We need the final gear and shaft of a steering servo in one piece, 20,000 a year. It delivers 3.14 N m at stall. Datum: lower face of its lower bearing, z up along the axis.

- Lower bearing, 6 × 12 × 3 mm, z 0 to 3: you ride on its outer ring.
- Upper bearing, bore 6 mm, z 10.15 to 12.65; it must slide on, after plating too, with 0.1 mm end play.
- A 6 × 1 mm sealing ring in a 7.6 mm gland, z 12.65 to 13.8, is pushed on over the shaft's end.
- Driving pinion: module 0.5, 10 teeth, shift +0.45, centres 10.75 mm, teeth from z 1.6 to 6.85.
- Two wheels turn on the pinion's axis and reach over and under you: one of 14.1 mm, z 6.85 to 9.65, and one of 13.8 mm with its top at z −0.3. Clear both.
- Horn: 25-tooth spline, 5.9 mm, z 14.4 to 18.2, with an M3 screw.
- A 2 mm stop pin stands 5.8 mm off the axis, its foot at z 3.7.
- A coupler, 5 × 4 × 2 mm with crush ribs, enters from below until its lower face is at z 3.3.

Water may reach the spline.

At stall the teeth carry 3.14 / 0.00825 = 381 N, which calls for a case-hardened steel, 16MnCr5. Spline, coupler socket and pin hole would each be a separate cut on a turned blank, so the piece is metal injection moulded with them in place. The 33 teeth are then hobbed, shifted −0.45 to suit the pinion, on a 5 mm face. The bearing seats are ground.

The lower bearing sits inside the gear, close under the load, with 1.4 mm of steel between its seat and the tooth roots. The journal is 5.98 mm, so with nickel on it still enters a 6 mm bore.

The weakest section in torsion is the spline's root, 5.2 mm round a 3 mm thread: 3,140 × 2.6 / 64 = 128 MPa.

In its gland the ring closes to 5.6 mm. Spline tip and journal therefore both start at 5.5 mm with 20° cones, and the spline's teeth run out into the second cone, so no square step cuts the rubber.

The part in build123d (millimetres):

```python
"""Output gear. Origin: the middle of the mouth of the lower bearing's seat."""

import math
from collections import namedtuple
from build123d import *

BOTTOM_H = 3
CASE_H = 25
LEAD_IN, INSIDE_R = 0.3, 0.4
SPLINE_TEETH, SPLINE_D, SPLINE_ROOT_D, SPLINE_L, SPLINE_LAND = 25, 5.9, 5.2, 3.8, 0.16
HORN_THREAD, HORN_THREAD_L, HORN_DRILL, HORN_HOLE_L, HORN_SINK_D = 3, 6, 2.5, 8.5, 4.2  # depths
RING_LEAD_ANGLE, RING_LEAD_D, RING_LEAD_R = 20, 5.5, 0.5  # the shaft ring's lead-ins on spline and journal (ISO 3601-2); they start inside the ring as it lies in its gland


class Gear(namedtuple("Gear", "module teeth shift backlash addendum")):
    @property
    def pitch_r(self):
        return self.module * self.teeth / 2

    @property
    def tip_r(self):
        return self.pitch_r + self.module * (self.addendum + self.shift)

    @property
    def root_r(self):
        return self.pitch_r - self.module * (1.25 - self.shift)


def gear_pair(module, pinion_teeth, wheel_teeth, backlash):
    """A pinion with shortened tips and its wheel, shifted equally both ways; each is thinned by half the mesh's backlash."""
    return Gear(module, pinion_teeth, SHIFT, backlash / 2, PINION_ADDENDUM), Gear(module, wheel_teeth, -SHIFT, backlash / 2, 1)


PRESSURE_ANGLE, SHIFT, PINION_ADDENDUM = 20, 0.45, 0.85  # the steel pinions keep tip lands of 0.44 x module and more; contact ratios are 1.33 and more
COARSE = 0.5
THIRD_PINION, OUTPUT_WHEEL = gear_pair(COARSE, 10, 33, 0.02)  # 3.3:1 here, and 255:1 over the servo's whole gear train, whose teeth, pins and journal leave 0.48 degrees of play at the output
FIRST_WHEEL_T = 1
SECOND_WHEEL_T = 1.4
OUTPUT_WHEEL_T = 5
GEAR_CLEAR = 0.25
FIRST_PINION_L = FIRST_WHEEL_T + SECOND_WHEEL_T + 2 * GEAR_CLEAR
BUSH_FLANGE_T = 0.2
Bearing = namedtuple("Bearing", "d width inner_d outer_bore")
BEARING_BORE = 6
LOWER_BEARING = Bearing(12, 3, 7.7, 10.4)
LOWER_SEAT_D = 11.99
SKIRT_D, SKIRT_H, COLLAR_D, COLLAR_H, RELIEF_D, RELIEF_H = 14, 1.6, 6.8, 3.45, 9.4, 0.3
JOURNAL_L, COLLAR_FILLET = 4.35, 0.5
JOURNAL_D = 5.98  # ground to h6, so that with its nickel on it still slides into the upper bearing's standard bore (ISO 492)
STOP_PIN_R = 5.8
STOP_PIN_DEPTH = 2.9
STOP_PIN_SEAT_D = 2.05
COUPLER_L = 5
COUPLER_W = 4
COUPLER_H = 2
COUPLER_PLAY = 0.2
DECK_POCKET = 3.5
DECK_T = 1.7
Z_CASE = BOTTOM_H
Z_DECK = Z_CASE + CASE_H - DECK_POCKET
Z_FLOOR = Z_DECK + DECK_T
Z_FIRST = Z_FLOOR + BUSH_FLANGE_T
Z_THIRD = Z_FIRST + FIRST_PINION_L
Z_OUTPUT = Z_THIRD - SKIRT_H
Z_COUPLER = Z_OUTPUT + LOWER_BEARING.width + RELIEF_H
Z_SHOULDER = Z_THIRD + OUTPUT_WHEEL_T + COLLAR_H
Z_TIP = Z_SHOULDER + JOURNAL_L + SPLINE_L


def level(z):
    return Plane.XY.offset(z)


def polar(r, degrees):
    return r * math.cos(math.radians(degrees)), r * math.sin(math.radians(degrees))


def discs(z, places, d):
    with BuildSketch(level(z)) as sketch:
        with Locations(*places):
            Circle(d / 2)
    return sketch.sketch


def edges_at(part, z):
    """The edges that lie level at height z."""
    return [edge for edge in part.edges() if all(abs((edge @ t).Z - z) < 0.01 for t in (0, 0.5, 1))]


def turned(x, *corners):
    """The half section (radius, height) of a round feature whose axis stands at x."""
    with BuildSketch(Plane.XZ) as sketch:
        with BuildLine():
            Polyline(*[(x + r, z) for r, z in corners], close=True)
        make_face()
    return sketch.sketch


def half_tooth(gear, r):
    """Half the angle of an involute tooth at radius r."""
    alpha = math.radians(PRESSURE_ANGLE)
    roll = math.acos(min(1, gear.pitch_r * math.cos(alpha) / r))
    thickness = gear.module * (math.pi / 2 + 2 * gear.shift * math.tan(alpha)) - gear.backlash
    return math.degrees(thickness / (2 * gear.pitch_r) + math.tan(alpha) - alpha - math.tan(roll) + roll)


def teeth(gear, z=0):
    """The outline of a spur gear, with a tooth on +x and rounded roots."""
    base, pitch = gear.pitch_r * math.cos(math.radians(PRESSURE_ANGLE)), 360 / gear.teeth
    flank = [(r, half_tooth(gear, r)) for r in (base, (base + gear.tip_r) / 2, gear.tip_r)]
    with BuildSketch(level(z)) as sketch:
        with BuildLine():
            for a in (k * pitch for k in range(gear.teeth)):
                rising = [polar(r, a - half) for r, half in flank]
                falling = [polar(r, a + half) for r, half in flank]
                ThreePointArc(*rising)
                Line(rising[-1], falling[-1])
                ThreePointArc(*falling[::-1])
                ThreePointArc(falling[0], polar(gear.root_r, a + pitch / 2), polar(base, a + pitch - flank[0][1]))
        make_face()
    return sketch.sketch


def spline(z):
    pitch, land = 360 / SPLINE_TEETH, math.degrees(SPLINE_LAND / SPLINE_D)
    tooth = [(SPLINE_ROOT_D, land - pitch / 2), (SPLINE_D, -land), (SPLINE_D, land), (SPLINE_ROOT_D, pitch / 2 - land)]
    with BuildSketch(level(z)) as sketch:
        Polygon(*[polar(d / 2, k * pitch + a) for k in range(SPLINE_TEETH) for d, a in tooth], align=None)
    return sketch.sketch


def ring_lead(d):
    """The length over which a lead-in of the shaft ring rises to diameter d."""
    return (d - RING_LEAD_D) / 2 / math.tan(math.radians(RING_LEAD_ANGLE))


def spline_lead(tip):
    """The half section that the lead-in takes off the ends of the spline's teeth."""
    return turned(0, (RING_LEAD_D / 2, tip), (BEARING_BORE / 2, tip - ring_lead(BEARING_BORE)), (BEARING_BORE / 2, tip))


def coupler_socket(z, grow=0):
    with BuildSketch(level(z)) as sketch:
        RectangleRounded(COUPLER_L + COUPLER_PLAY + grow, COUPLER_W + COUPLER_PLAY + grow, INSIDE_R)
    return sketch.sketch


wheel_top, shoulder, tip = SKIRT_H + OUTPUT_WHEEL_T, Z_SHOULDER - Z_OUTPUT, Z_TIP - Z_OUTPUT
journal_top, socket = tip - SPLINE_L, Z_COUPLER - Z_OUTPUT
lead_foot = journal_top - ring_lead(JOURNAL_D)
with BuildPart() as gear:
    revolve(turned(0, (0, 0), (SKIRT_D / 2, 0), (SKIRT_D / 2, wheel_top), (COLLAR_D / 2, wheel_top), (COLLAR_D / 2, shoulder), (JOURNAL_D / 2, shoulder),
                   (JOURNAL_D / 2, lead_foot), (RING_LEAD_D / 2, journal_top), (0, journal_top)))
    fillet(min(edges_at(gear, wheel_top), key=lambda edge: edge.length), COLLAR_FILLET)
    fillet(edges_at(gear, lead_foot), RING_LEAD_R)
    extrude(teeth(OUTPUT_WHEEL, SKIRT_H), OUTPUT_WHEEL_T)
    # the spline's teeth run on into the journal's lead-in, so that the shaft ring meets no step
    extrude(spline(lead_foot), tip - lead_foot)
    revolve(spline_lead(tip), mode=Mode.SUBTRACT)
    with Locations((0, 0, tip)):
        CounterSinkHole(HORN_THREAD / 2, HORN_SINK_D / 2, HORN_THREAD_L, counter_sink_angle=90)
        Hole(HORN_DRILL / 2, HORN_HOLE_L)
    revolve(turned(0, (0, 0), (LOWER_BEARING.d / 2 + LEAD_IN, 0), (LOWER_SEAT_D / 2, LEAD_IN), (LOWER_SEAT_D / 2, LOWER_BEARING.width),
                   (RELIEF_D / 2, LOWER_BEARING.width), (RELIEF_D / 2, socket), (0, socket)), mode=Mode.SUBTRACT)
    extrude(coupler_socket(socket), COUPLER_H + RELIEF_H, mode=Mode.SUBTRACT)
    extrude(discs(wheel_top, [(-STOP_PIN_R, 0)], STOP_PIN_SEAT_D), -STOP_PIN_DEPTH, mode=Mode.SUBTRACT)

result = gear.part
```
